This is the left half of the gearbox that turns a walking toy's two cranks. The datum is the crank axis, with x outward from the joint plane and (y back, z up) in mm.

A 6 mm crank hub enters from a disc at x = 12.5, whose pin carries 10 N at x = 16. A 21.2 mm output wheel turns in the middle. An idler on a 1.5 mm pin at (9.2, 9.5) ends at x = 0.6, its pin at x = 6. The box above rests at z = 16.5. Its wall, inner face at x = 12.4, has a window at y 0.35 to 6.15 with its sill at z = 18.5. A guide inside that wall, from x = 11.1, has a slot at y 18.35 to 21.45. The waist plate's 2 mm swivel bar lies along x at (−12.2, 15.3), in a groove of the box that is open below and that this housing's neck must close. A landing leg, 3.4 thick, has a T-head at y 24.2 to 26.4, z 5 to 14.8, reaching x = 5.8. The other half has 2 mm sockets at (−4.5, 13.6), (21.6, 13.6) and (21.6, 6.6). A cover closes the underside from z = −1.2; its lips reach y = ±14.95 and z = −2.45. Yearly need: 100,000, built by hand.

The load to settle first is the crank's. The two halves' bearings are centred at x = ±10.95, so its overhang turns 10 N into 10 × 26.95/21.9 = 12.3 N on this bearing, and a 6.2 mm bore, 2.7 mm long, sees 12.3/(6 × 2.7) = 0.76 MPa. Plain ABS carries that, so the bearing is moulded in. A cheek takes it below the open seam, which leaves the bore a full ring.

The side wall rises into the box above as a latch. From root to barb it is 13 mm long and 1.2 mm thick, and bends 0.7 mm at 1.5 × 1.2 × 0.7/13² = 0.75% strain. The barb's underside slopes 15° to keep the seam shut, and a button releases it. A separate pilot locates fore and aft.

Three 2 mm pegs join the halves, which close over the landing leg's T-head so that it cannot pull out. Clasps front and back catch the cover's lips by 0.5 mm. Everything draws along x.

CAD program (CadQuery, mm):

```python
"""Lower housing left."""

from math import atan2, cos, radians, sin, tan
import cadquery as cq


def box(u0, u1, v0, v1, r=0):
    return [(u0, v0, r), (u1, v0, r), (u1, v1, r), (u0, v1, r)]


def around(at, width, height, r=0):
    return box(at[0] - width / 2, at[0] + width / 2, at[1] - height / 2, at[1] + height / 2, r)


def disc(at, d):
    return [(*at, d / 2)]


def polar(start, length, angle):
    return start[0] + length * cos(radians(angle)), start[1] + length * sin(radians(angle))


def flipped(corners):
    return [(-u, *rest) for u, *rest in corners]


WALL = 1.2
DRAFT = 1
RIB_DRAFT = 0.6
GRIP = 2.9  # length of a plug-in joint, without draft
FIRM, RIB_R, SEAT_PLAY = 0.1, 0.4, 0.03  # interference on crush ribs and in friction hinges; a rib's radius; room beside it
PLAY = 0.2
SLIP = 0.1
PIN_PLAY = 0.07
HALVES_GRIP = 4.3
LEAD = 0.3  # lead-in chamfer
SINK = 0.5  # how far a feature starts inside the wall that carries it
FAR = 40  # beyond the piece
CORNER, EDGE_ROUND = 0.5, 1.5
CENTRE = (0, 0)
PEG_D = 2
PEG_BOSS_D = 3.6
CORE_D = 1.8
PEG_RISE = 26  # height over the crank shaft of the box's guide peg, from which UPPER_BOTTOM and SWIVEL_AT are measured
CRANK_X = 12.5
JOURNAL_D = 6
JOURNAL_BOSS_D = 8.6
CAP_X = 17.5
COARSE = 0.6
PINION_TEETH = 10
OUTPUT_TEETH = 34
IDLER_WAY = 46
IDLER_AT = polar(CENTRE, COARSE * (OUTPUT_TEETH + PINION_TEETH) / 2, IDLER_WAY)  # from the crank shaft
IDLER_X = -5
IDLER_LENGTH = 5.6
PIN_D = 1.5
PIN_LENGTH = 16
IDLER_PIN_X = -10
PIN_BOSS_D = 3.9
UPPER_HALF = 13.6
BOX_REAR = 24
UPPER_BOTTOM = -9.5
UPPER_IN = UPPER_HALF - WALL
LATCH_Y = (0.5, 6)
LATCH_SLIT = 1.2
LATCH_CATCH = 0.8
LATCH_ROOT, LATCH_BARB, LATCH_TOP = 5.5, 18.5, 21  # heights over the crank shaft; the arm bends 0.7 with 0.8% of strain
LATCH_WEDGE = 15  # the barb's underside slopes: its tip clears the window's sill, and its root meets it and keeps the seam shut
BUTTON_AT, BUTTON_SIZE, BUTTON_X = (2.8, 14), (4.2, 4), 14.5  # on the latch, clear of the crank disc, and of the guide peg and the tyre on the box above
PILOT_Y = (18.4, 21.4)
PILOT_RISE = 4.5
SWIVEL_AT = (-12.2, -10.7)
SWIVEL_D = 2
LOWER_HALF, DRUM_D, DRUM_ROUND, SEAM_Z = 12.3, 29, 3, -1.2
LOWER_IN = LOWER_HALF - WALL
LOWER_TOP = PEG_RISE + UPPER_BOTTOM
LOWER_SIDE = [(-9.5, -4), (9, -4), (BOX_REAR, 6, 4), (BOX_REAR, LOWER_TOP + 5), (-9.5, LOWER_TOP + 5)]
NECK_HALF, NECK_SIDE = 7.4, box(-12.6, -6.9, 6.5, PEG_RISE + SWIVEL_AT[1] - (SWIVEL_D + SLIP) / 2, 0.3)
CHEEK = [(6.2, 0), (4, -5.2), (-4, -5.2), (-6.2, 0)]  # carries the journal below the seam
LOWER_PEGS = [(-4.5, 13.6), (21.6, 13.6), (21.6, 6.6)]
SEAM_GAP, SEAM_GAP_X = box(-16, -10.5, -3, 0.1), 5.5
CLASP_HALF = 3.8
CLASP = [(13.8, 1.2), (16.2, 0.4, 0.5), (16.2, -4.2, 0.4), (15.1, -4.2), (14.45, -3.1), (14.45, -2.6), (15.1, -2.6), (15.1, SEAM_Z), (13.8, SEAM_Z)]
TAIL_HEAD_Y, TAIL_HEAD_Z, TAIL_HEAD_HALF = (BOX_REAR + PLAY, 26.4), (5, 14.8), 5.8
TAIL_HEAD = box(*TAIL_HEAD_Y, *TAIL_HEAD_Z, CORNER)
TAIL_BLOCK, TAIL_BLOCK_HALF = box(20, 28.4, 3.4, 16.3, 0.6), 7.2
TAIL_LEG_T = 3.4


def outline(corners, x, inset=0):
    """An outline as a wire, square to the x axis at that level and moved inward by inset."""
    plane = cq.Workplane("YZ", origin=(x, 0, 0))
    if len(corners) == 1:
        u, v, r = corners[0]
        return plane.moveTo(u, v).circle(r - inset).val()
    spots = [complex(*c[:2]) for c in corners]
    sense = 1 if sum((a.conjugate() * b).imag for a, b in zip(spots, spots[1:] + spots[:1])) > 0 else -1
    stops = []
    for k, corner in enumerate(corners):
        before, after = (step / abs(step) for step in (spots[k] - spots[k - 1], spots[(k + 1) % len(spots)] - spots[k]))
        bend = atan2((after / before).imag, (after / before).real)
        inward = 1j * sense * (before + after) / abs(before + after)
        tip = spots[k] + inward * inset / cos(bend / 2)
        convex = 1 if bend * sense > 0 else -1
        r = max(corner[2] - convex * inset, 0.1) if len(corner) > 2 and corner[2] else 0
        run = r * tan(abs(bend) / 2)
        middle = tip + convex * inward * r * (1 / cos(bend / 2) - 1)
        stops.append([(p.real, p.imag) for p in (tip - before * run, middle, tip + after * run)] + [r])
    path = plane.moveTo(*stops[-1][2])
    for a, b, c, r in stops:
        path = path.lineTo(*a)
        if r:
            path = path.threePointArc(b, c)
    return path.close().val()


def lofted(*wires):
    return cq.Workplane(obj=cq.Solid.makeLoft(list(wires), True))


def drafted(corners, start, end, draft=DRAFT, edge=0, inset=0):
    """A prism along x that narrows by its draft from start to end; its far face may have a rounded edge."""
    solid = lofted(outline(corners, start, inset), outline(corners, end, inset + abs(end - start) * tan(radians(draft))))
    return solid.faces(">X").edges().fillet(edge) if edge else solid


def bore(at, d, start, end):
    """A hole without draft."""
    return cq.Workplane("YZ", origin=(start, *at)).circle(d / 2).extrude(end - start)


def peg(at, d, start, end):
    """A plug without draft, with a lead-in at its end."""
    lead = LEAD if end > start else -LEAD
    return lofted(outline(disc(at, d), start), outline(disc(at, d), end - lead), outline(disc(at, d), end, LEAD / 2))


def seat_core(across, up, start, end):
    """The room of a plug-in seat. The plug has play in it and is held by crush ribs, which take up the moulding's scatter
    without splitting the boss: one on each short side, two on each long one."""
    reach = RIB_R - FIRM / 2
    width, height = across[1] - across[0], up[1] - up[0]
    plane = cq.Workplane("YZ", origin=(start, sum(across) / 2, sum(up) / 2))
    u, v = width / 2 + reach, height / 2 + reach
    places = [(0, -v), (0, v)] + [(side * u, t * v) for side in (-1, 1) for t in (-0.4, 0.4)]
    ribs = plane.pushPoints(places).circle(RIB_R).extrude(end - start)
    room = cq.Workplane(plane.plane).rect(width + 2 * SEAT_PLAY, height + 2 * SEAT_PLAY).extrude(end - start)
    return room.cut(ribs)


housing = (
    drafted(disc(CENTRE, DRUM_D), 0, LOWER_HALF, edge=DRUM_ROUND)
    .union(drafted(LOWER_SIDE, 0, LOWER_HALF, edge=EDGE_ROUND))
    .union(drafted(NECK_SIDE, 0, NECK_HALF))
    .union(drafted(TAIL_BLOCK, 0, TAIL_BLOCK_HALF))
    .intersect(drafted(box(-FAR, FAR, SEAM_Z, LOWER_TOP), 0, CAP_X, RIB_DRAFT))
)
for clasp in (CLASP, flipped(CLASP)):
    housing = housing.union(drafted(clasp, 0, CLASP_HALF, RIB_DRAFT))
housing = (
    housing
    .cut(drafted(disc(CENTRE, DRUM_D), 0, LOWER_IN, edge=DRUM_ROUND - WALL, inset=WALL))
    .cut(drafted(LOWER_SIDE, 0, LOWER_IN, inset=WALL))
    .cut(drafted(NECK_SIDE, 0, NECK_HALF - WALL, inset=WALL))
    .cut(drafted(SEAM_GAP, UPPER_HALF, SEAM_GAP_X))
    .union(drafted(CHEEK, LOWER_HALF - SLIP, LOWER_IN, 0))
    .union(drafted(disc(CENTRE, JOURNAL_BOSS_D), LOWER_IN, CRANK_X - GRIP))
    .cut(bore(CENTRE, JOURNAL_D + PLAY, CRANK_X - GRIP, LOWER_HALF))
)

# the side wall rises into the upper gearbox as a latch with its button, and as a pilot
barb_x, wedge = LOWER_HALF + LATCH_CATCH, tan(radians(LATCH_WEDGE))
under = [(x, LATCH_BARB + (x - UPPER_IN) * wedge) for x in (LOWER_HALF, barb_x)]
latch = [(LOWER_IN, LOWER_TOP - SINK), (LOWER_HALF, LOWER_TOP - SINK), *under,
         (barb_x, LATCH_BARB + SINK), (LOWER_HALF - PLAY, LATCH_TOP), (LOWER_IN, LATCH_TOP)]
housing = housing.union(
    cq.Workplane("XZ", origin=(0, LATCH_Y[1], 0)).polyline(latch).close().extrude(LATCH_Y[1] - LATCH_Y[0])
)
for y in (LATCH_Y[0] - LATCH_SLIT, LATCH_Y[1]):
    housing = housing.cut(
        cq.Workplane("YZ", origin=(LOWER_IN, y + LATCH_SLIT / 2, (LATCH_ROOT + LATCH_TOP) / 2))
        .rect(LATCH_SLIT, LATCH_TOP - LATCH_ROOT)
        .extrude(CRANK_X - LOWER_IN)
        .edges("|X")
        .fillet(SINK)
    )
housing = (
    housing
    .union(drafted(around(BUTTON_AT, *BUTTON_SIZE, 1), LOWER_HALF - SINK, BUTTON_X, edge=CORNER))
    .cut(drafted(disc(BUTTON_AT, CORE_D), LOWER_IN, BUTTON_X - WALL))
    .union(drafted(box(*PILOT_Y, LOWER_TOP - 2, LOWER_TOP + PILOT_RISE, 1), LOWER_IN, LOWER_HALF - SLIP, 0))
)

# way out for the landing gear's leg, and the seat of its head
housing = (
    housing
    .cut(drafted(box(TAIL_HEAD_Y[0] + PLAY, FAR, 0, TAIL_HEAD_Z[1] + SLIP), 0, TAIL_LEG_T / 2 + SLIP))
    .cut(drafted(TAIL_HEAD, 0, TAIL_HEAD_HALF - GRIP, inset=-PLAY))
    .cut(seat_core(TAIL_HEAD_Y, TAIL_HEAD_Z, TAIL_HEAD_HALF - GRIP, TAIL_HEAD_HALF))
)

for at in LOWER_PEGS:
    housing = (
        housing
        .union(drafted(disc(at, PEG_BOSS_D), LOWER_IN + PLAY, 0, RIB_DRAFT))
        .union(peg(at, PEG_D, 0, LEAD - HALVES_GRIP))
    )

# carries one end of a gear pin, which is captive between two blind bores, and limits the gear's end play
face, pin_end = IDLER_X + IDLER_LENGTH + PLAY, IDLER_PIN_X + PIN_LENGTH
foot = pin_end - GRIP
housing = (
    housing
    .union(drafted(disc(IDLER_AT, PIN_BOSS_D), LOWER_IN, face, RIB_DRAFT))
    .cut(drafted(disc(IDLER_AT, PIN_D + LEAD), face, foot, RIB_DRAFT))
    .cut(bore(IDLER_AT, PIN_D + PIN_PLAY, foot, pin_end))
)

result = housing
```
